Patients in a walking trainer steady themselves on two upright grips in front of a padded table. You are designing the arm that carries one grip.

The datum is the axis of a vertical upright, at the arm's height. A collar round the upright, 35 mm outside and 25.4 mm inside, has a 25 mm hole facing forward for the arm. The arm must not touch the upright, because the collar slides and turns on it.

The arm's top end is 164 mm forward, 81 mm toward the middle and 227 mm up. A rubber grip for 25 mm tube, 116 mm long, is pushed on there and covers the last 112 mm. On the way up, the arm passes in front of the table's soft edge, whose piping stands out furthest, 158.6 mm forward and 92 mm up.

The hand pulls with 100 N in any direction. We need 200 a year, for both hands.

Collar and grip both ask for 25 mm tube, so I use S355 at 25 × 1.5 and weld it into the collar. It starts 12.9 mm from the upright's axis, just outside the collar's bore.

The arm goes forward 167 mm and then up 241 mm. Both legs lie in one plane, which is simply turned inward when it is welded. So a single bend of about 94° is enough, and the same piece serves either hand.

The bend's radius is 45 mm, 1.8 times the diameter, which suits a mandrel. It leaves 193 mm straight at the top, more than the grip needs.

The table's piping sets the length of the forward leg. At the piping's height the arm's axis is 173.5 mm forward and its back 161.0 mm, which leaves a gap of 2.4 mm. With a leg 4 mm shorter the back would be at 158.6 mm and touch the piping, with nothing left for the tolerances of bending and welding.

The worst pull lies in the arm's own plane, square to the line from collar to hand. At the collar it gives 100 N × 240 mm over 614 mm³, or 39 MPa. The tube could be thinner for strength alone.

The part in FreeCAD (millimetres):

```python
"""Handle.

The origin is the middle of the tube's lower end, 12.9 in front of the upright's axis. x runs forward and z up,
in the arm's own plane before it is turned 19.6 degrees inward. The constants are places in the whole trainer, where forward is -y.
"""

import math
import FreeCAD as App
import Part
from FreeCAD import Vector

HANDLE_TUBE = dict(d=25, wall=1.5)
UPRIGHT_X = 295
UPRIGHT_Y = -385
HANDLE_Z, HANDLE_FRONT, HANDLE_BEND, HANDLE_TIP = 1067, -565, 45, (214, -549, 1294)


def rounded_path(corners, radius):
    """Straights and arcs through corners, with one radius."""
    points, edges = [Vector(*c) for c in corners], []
    start = points[0]
    for before, corner, after in zip(points, points[1:], points[2:]):
        back, on = (before - corner).normalize(), (after - corner).normalize()
        half = back.getAngle(on) / 2
        enter, leave = corner + back * (radius / math.tan(half)), corner + on * (radius / math.tan(half))
        middle = corner + (back + on).normalize() * (radius / math.sin(half) - radius)
        edges.append(Part.LineSegment(start, enter).toShape())
        edges.append(Part.Arc(enter, middle, leave).toShape())
        start = leave
    edges.append(Part.LineSegment(start, points[-1]).toShape())
    return Part.Wire(edges)


def swept(radius, path):
    """A round bar carried along a path that starts at the origin along x."""
    circle = Part.Wire(Part.makeCircle(radius, Vector(0, 0, 0), Vector(1, 0, 0)))
    return path.makePipeShell([circle], True, False)


HANDLE_ROOT = HANDLE_TUBE["d"] / 2 + 0.4
HANDLE_PATH = [(UPRIGHT_X, UPRIGHT_Y - HANDLE_ROOT, HANDLE_Z), (UPRIGHT_X, HANDLE_FRONT, HANDLE_Z), HANDLE_TIP]
HANDLE_RISE = Vector(*HANDLE_TIP) - Vector(*HANDLE_PATH[1])
HANDLE_FLAT_PATH = [(0, 0, 0), (UPRIGHT_Y - HANDLE_ROOT - HANDLE_FRONT, 0, 0), (UPRIGHT_Y - HANDLE_ROOT - HANDLE_TIP[1], 0, math.hypot(HANDLE_RISE.x, HANDLE_RISE.z))]

path = rounded_path(HANDLE_FLAT_PATH, HANDLE_BEND)
outside = swept(HANDLE_TUBE["d"] / 2, path)
bore = swept(HANDLE_TUBE["d"] / 2 - HANDLE_TUBE["wall"], path)
handle = outside.cut(bore)

result = handle
Part.show(result)
```
